Behind each glass writing face of a mobile whiteboard lies a sheet that makes strong magnets hold through the glass. The pane is 859 x 1,742.5 mm and 4 mm thick, joined to the sheet over its whole area by 0.1 mm film; the other side is glued to a frame and foam cores by 2 mm thick beads. It must not show at the pane's edge, must survive years of damp wiping without rust creeping in, may weigh at most 6 kg, and is needed 4,000 times a year.

Magnets need steel, and it should sit as close to the writing surface as the glass allows. The sheet is DX51D galvanised steel, bonded flat to the pane, which puts it 4.1 mm behind the surface. The zinc protects it without a paint layer between the glue and the metal.

At 0.4 mm the sheet weighs 4.7 kg; 0.6 mm would weigh 7.0 kg and break the limit. The glass provides the flatness, so the sheet need not be stiff. Magnet pull through this thickness still has to be tested.

The sheet is a plain laser-cut rectangle, 855 x 1,738.5 mm. It stops 2 mm inside the glass on every side, which hides its edge and leaves room for misplacement during bonding. It has no holes, and it is never welded, so the zinc stays whole apart from the cut edge.

CAD program (OpenSCAD, mm):

```openscad
// Backing.

$fn = 96;

PANEL_W = 870;
PANEL_H = 1750;
EDGE_T = 3;
GLASS_GAP = 2.5;
BACKING_T = 0.4;
BACKING_INSET = 2;
BOND_T = 2;
FRAME_W = PANEL_W - 2 * EDGE_T;
FRAME_H = PANEL_H - EDGE_T;
GLASS_W = FRAME_W - 2 * GLASS_GAP;
GLASS_H = FRAME_H - BOND_T - GLASS_GAP;
BACKING_W = GLASS_W - 2 * BACKING_INSET;
BACKING_H = GLASS_H - 2 * BACKING_INSET;

module backing() {
    translate([-BACKING_H / 2, -BACKING_W / 2, 0])
        cube([BACKING_H, BACKING_W, BACKING_T]);
}

backing();
```
